Two fixed arms of a serving robot hang from this crosspiece. Measured from its middle, a round flange for each arm is welded on at 170 mm, and the arm's axis lies at 202 mm. A steel foot 146 mm wide is welded under the middle, and a 20 mm neck tube is welded on top of it. A cable passes upward through the middle in a snap-in bush made for a 16 mm hole. At each side the piece passes an opening in the body shell that is 30 mm from front to back. When a guest leans on the tray, one arm applies 120 N m of twist about the crosspiece's length and 290 N downward. Yearly need: 200.

Twist decides the section. An open channel with 25 mm sides and a 3 mm wall would reach well over 500 MPa in shear under 120 N m. Closed into a square tube of the same size, it sees 120,000 / (2 x 476 x 3) = 42 MPa.

The downward 290 N acts 129 mm beyond the foot's edge and adds 24 MPa in bending. Mild steel carries both easily and welds to flanges, foot and neck.

The 25 mm width leaves 2.5 mm at front and back in the shell's opening. The tube is sawn square to 340 mm. One 16 mm hole is drilled through the top and bottom walls at the middle for the cable and its bush. It lies over the welded foot, which backs up the tube where the hole weakens it.

The part in build123d (millimetres):

```python
"""Shoulder beam."""

from build123d import *

FLANGE_X = 170
BEAM_W, BEAM_WALL, BEAM_R, LOOM_HOLE = 25, 3, 4.5, 16


def square_tube(width, wall, radius):
    with BuildSketch() as tube:
        RectangleRounded(width, width, radius)
        RectangleRounded(width - 2 * wall, width - 2 * wall, radius - wall, mode=Mode.SUBTRACT)
    return tube.sketch


with BuildPart() as beam:
    extrude(Plane.YZ * square_tube(BEAM_W, BEAM_WALL, BEAM_R), amount=FLANGE_X, both=True)
    Cylinder(LOOM_HOLE / 2, 2 * BEAM_W, mode=Mode.SUBTRACT)

result = beam.part
```
